This is the body of a small laboratory vessel for air-sensitive samples. It holds the liquid and carries a valve at its side. Heights are from the outside of the bottom, on the body's axis.

- Clamps and bath collars take a body 30 mm across.
- At 125 mm it meets the stopper socket end to end: 20 mm outside, 15 mm bore.
- It also meets the valve's neck end to end: 10 mm outside, 5 mm bore. That joint is centred 28.3 mm from the axis and 120.2 mm up, and the neck's line drops toward the body at 50° below level.
- 45 mL must fit below the side opening.
- The lowest 80 mm stands in baths down to -78 °C.
- Full vacuum, or 0.4 bar of gas, inside.
- Hoses pushed on may load the valve with 30 N across the neck's line, 13.5 mm beyond the joint. A hand can steady it.
- Water, ethanol, acetone, THF; autoclave at 121 °C.
- At most 55 g; 1,000 a year.

Cold baths, solvents and vacuum point to borosilicate glass 3.3, worked from 30 x 1.4 mm tubing on a glass lathe and then annealed.

The bottom is a hemisphere, so vacuum puts it in compression; a flat one would bend. The wall stays at 1.4 mm up to about 89 mm and thickens to 2.5 mm by about 99 mm, where the arm and the neck need it. Heavy glass all the way down would cost 8 mL and 18 g. As drawn, 52 mL fit below the arm's mouth.

The arm follows the given line, so splashes drain back. It grows from 10 mm toward 11 mm at the body, with an R4 blend outside and R5 at the mouth inside. With no steadying hand, 30 N acts 34 mm from the wall and gives 9.1 MPa there before the blend is counted. That is above the 7 MPa I allow for lasting loads, so the user should hold the valve.

The model, in CadQuery:

```python
"""Tube."""

from math import cos, radians, sin
import cadquery as cq

TAPER = 1 / 10
TUBE_D, TUBE_H = 30, 125
SHOULDER_Z, SHOULDER_R, NECK_Z, NECK_R = 117, 10, 123.5, 3
ARM_D, ARM_ROOT_D, ARM_ANGLE, ARM_BLEND = 10, 11, 50, 4
WALL, HEAVY_WALL, MOUTH_BLEND = 1.4, 2.5, 5  # 52 mL below the arm's mouth
GATHER_Z, GATHER_L, GATHER_R = 90, 8, 20
SOCKET_MOUTH, SOCKET_L = 18.8, 38
COCK_X, COCK_Z = 37, 130.5
PORT_L = 13.5
SOCKET_END = SOCKET_MOUTH - TAPER * SOCKET_L
NECK_D = SOCKET_END + 2 * HEAVY_WALL


def seal(angle):
    """The plane at the end of the valve's neck that points at this angle, facing away from the valve."""
    c, s = cos(radians(angle)), sin(radians(angle))
    return cq.Plane((COCK_X + PORT_L * c, 0, COCK_Z + PORT_L * s), (0, -1, 0), (c, 0, s))


def turn(profile, plane):
    """Revolves a profile about the plane's normal: (r, z) is a corner, (r, z, R) a rounded one, (r, z, rm, zm) an arc through (rm, zm)."""
    points = [(0, profile[0][1]), *profile, (0, profile[-1][1]), (0, profile[0][1])]
    half = cq.Sketch()
    for a, b in zip(points, points[1:]):
        if len(b) == 4:
            half = half.arc(a[:2], b[2:], b[:2])
        elif a[:2] != b[:2]:
            half = half.segment(a[:2], b[:2])
    half = half.assemble().reset()
    for r, z, radius in (p for p in profile if len(p) == 3):
        half = half.vertices(cq.selectors.NearestToPointSelector((r, z, 0))).fillet(radius).reset()
    return (
        cq.Workplane(cq.Plane(plane.origin, plane.xDir, -plane.yDir))
        .placeSketch(half)
        .revolve(360, (0, 0, 0), (0, 1, 0))
    )


BODY = cq.Plane((0, 0, 0), (-1, 0, 0), (0, 0, 1))
ARM = seal(ARM_ANGLE + 180)
ARM_L, ARM_BORE = (COCK_X - TUBE_D / 4) / cos(radians(ARM_ANGLE)) - PORT_L, ARM_D - 2 * HEAVY_WALL


def bottom(inset):
    r = TUBE_D / 2 - inset
    return [(0, inset), (r, TUBE_D / 2, r * sin(radians(45)), TUBE_D / 2 - r * cos(radians(45)))]


def shoulder(inset):
    r, neck, drop = TUBE_D / 2 - inset, NECK_D / 2 - inset, inset / 3
    return [(r, SHOULDER_Z - drop, SHOULDER_R - inset), (neck, NECK_Z - drop, NECK_R + inset), (neck, TUBE_H)]


TUBE_OUTER = [*bottom(0), *shoulder(0)]
TUBE_INNER = [*bottom(WALL), (TUBE_D / 2 - WALL, GATHER_Z, GATHER_R),
              (TUBE_D / 2 - HEAVY_WALL, GATHER_Z + GATHER_L, GATHER_R), *shoulder(HEAVY_WALL)]
ARM_OUTER = [(ARM_D / 2, 0), (ARM_ROOT_D / 2, ARM_L)]
ARM_INNER = [(ARM_BORE / 2, 0), (ARM_BORE / 2, ARM_L)]


def tube_form(body, arm, blend):
    # The edges in which a branch meets a round body are the only splines.
    return turn(body, BODY).union(turn(arm, ARM)).edges("%BSPLINE").fillet(blend)


result = tube_form(TUBE_OUTER, ARM_OUTER, ARM_BLEND).cut(tube_form(TUBE_INNER, ARM_INNER, MOUTH_BLEND))
```
